A cover for the torso side of a toy robot's forearm, in the body colour. The forearm is a round core made of two halves with a visible joint and two screw heads; this cover and a different one on the outer side close round it and hide them.

Measure along the forearm from the elbow. The core is 28.2 mm across. Cuffs stand on it up to 19.5 mm and from 40.5 mm on, with radii of 17.7 and 17.1 mm. The outer cover meets yours on the plane through the axis, along both edges, and has an outside radius of 15.6 mm there. The core's joint lies square to that plane.

Arms knock against each other and the floor, but the cuffs should take the hits. Two per robot, so 200,000 a year; left and right should be the same part.

Half a sleeve is all that is needed. Its inside radius is 14.15 mm, 0.05 mm over the core for glue, and its outside is 15.6 mm to run flush with the other cover. That makes it 1.45 mm thick and keeps it at least 1.5 mm below both cuffs, which meet the blows first.

It runs from 20.2 to 39.8 mm, so 0.7 mm stays free at each cuff. The ends draw in slightly away from the joint plane. Seen from that plane the part is an open arch, and a plain two-part mould releases it without slides.

I use ABS, injection moulded, because it takes colour and glues well to the core. The arch spans the core's own joint and hides it. Near the elbow end a panel is sunk by 0.2 mm and edged with a groove about 0.5 mm deep. The shape is symmetric about the core's joint, so one part serves both arms.

CAD program (FreeCAD, mm):

```python
"""Inner guard."""

import math

import FreeCAD as App
import Part
from FreeCAD import Vector

DRAFT = 0.8
CORE_R = 14.1
GUARD_R = 15.6
GUARD_Z = (20.2, 39.8)
GUARD_SUNK = 0.2
INNER_PANEL = ((19, 6), (23.8, 6), (25.4, 7.6))


def tan(angle):
    return math.tan(math.radians(angle))


SLOPE = tan(DRAFT)


def prism(outline, z0, z1):
    """An outline of (x, y), extruded from z0 to z1."""
    points = [Vector(x, y, z0) for x, y in outline]
    face = Part.Face(Part.makePolygon(points + points[:1]))
    return face.extrude(Vector(0, 0, z1 - z0))


def turned(profile):
    """A profile of (length, radius), turned about x through the half where y is positive."""
    points = [Vector(x, 0, -r) for x, r in profile]
    face = Part.Face(Part.makePolygon(points + points[:1]))
    return face.revolve(Vector(0, 0, 0), Vector(1, 0, 0), 180)


edge = INNER_PANEL

start, end = GUARD_Z
line = edge[-1][0]
panel = prism([*edge, (line, 20), (edge[0][0], 20)], -20, 20)
floor = [(0, GUARD_R - GUARD_SUNK), (line - 0.6, GUARD_R - GUARD_SUNK), (line - 0.3, GUARD_R - 0.52), (line + 0.1, GUARD_R + 0.1)]

guard = turned([(start, CORE_R + 0.05), (start + 0.1, GUARD_R), (end - 0.1, GUARD_R), (end, CORE_R + 0.05)])
# full size at y = 0, and draft from there outward
less = 30 * SLOPE
guard = guard.common(prism([(start, 0), (end, 0), (end - less, 30), (start + less, 30)], -30, 30))
guard = guard.cut(panel.cut(turned([*floor, (line + 0.1, 0), (0, 0)])))

result = guard.removeSplitter()
Part.show(result)
```
